The front of a surgical cart has a thin plastic cover that knees and shoes will hit. An 8 mm ABS liner is bonded behind it. Two of these parts, one on each side, carry the push from liner to frame.

Datum: x forward from the rear axle, z up from the floor. The part is centred on its post.

- The frame post's front face is at x = 85 and is 40 mm wide. M6 screws come through it from behind at z = 400 and 460, and reach 17 mm past the face.
- The liner's back face leans 7°, from (x, z) = (320, 361) to (296, 559). The part is bonded to it and comes off with the cover.
- Push: 250 N, square to the liner, anywhere on its height. One part may have to take it all.
- 80 a year.

A push can land anywhere on the liner, so the strut backs its full height of about 199 mm and narrows to 90 mm at the post, where only two screws are needed. That makes a flat four-sided piece, cut from 12 mm plate. ABS bonds well to the ABS liner, and two M6 holes, 20 mm deep, are tapped in the back edge.

The worst push is at the liner's top. Its line meets the post at about z = 533, which is 103 mm above the middle of the foot. The foot then bends at 248 × 103 ÷ 16,200 = 1.6 MPa, and the lower screw pulls with about 190 N. Both are small for ABS with 17 mm of thread.

The 12 mm thickness also leaves 3 mm of material on each side of an M6 thread.

The part in CadQuery (millimetres):

```python
"""Channel strut."""

import math
import cadquery as cq

FRONT_X, FRONT_Z, FRONT_LEAN = 222, 1250, 7  # a point on the leaning front, and its angle
CHANNEL_WALL = 3.0
RIB_T = 12
LINER_Z, LINER_T, STRUT_SCREWS = (362, 560), 8, (400, 460)  # the plate behind the channel cover's flat foot, and its two struts to the front posts
POST = 40
POST_X = (-190, 65)
LIFT_BACK = POST_X[1] + POST / 2


def sin(degrees):
    return math.sin(math.radians(degrees))


def cos(degrees):
    return math.cos(math.radians(degrees))


def tan(degrees):
    return math.tan(math.radians(degrees))


def front_at(z):
    return FRONT_X + (FRONT_Z - z) * tan(FRONT_LEAN)


LINER_FACE = [(front_at(z) - CHANNEL_WALL / cos(FRONT_LEAN), z) for z in LINER_Z]
LINER_BACK = [(x - LINER_T * cos(FRONT_LEAN), z - LINER_T * sin(FRONT_LEAN)) for x, z in LINER_FACE]

low, high = STRUT_SCREWS[0] - 15, STRUT_SCREWS[1] + 15
result = (
    cq.Workplane("XZ")
    .polyline([(LIFT_BACK, low), *LINER_BACK, (LIFT_BACK, high)])
    .close()
    .extrude(RIB_T / 2, both=True)
    .copyWorkplane(cq.Workplane("YZ", origin=(LIFT_BACK, 0, 0)))
    .pushPoints([(0, z) for z in STRUT_SCREWS])
    .circle(6 / 2)
    .cutBlind(20)
)
```
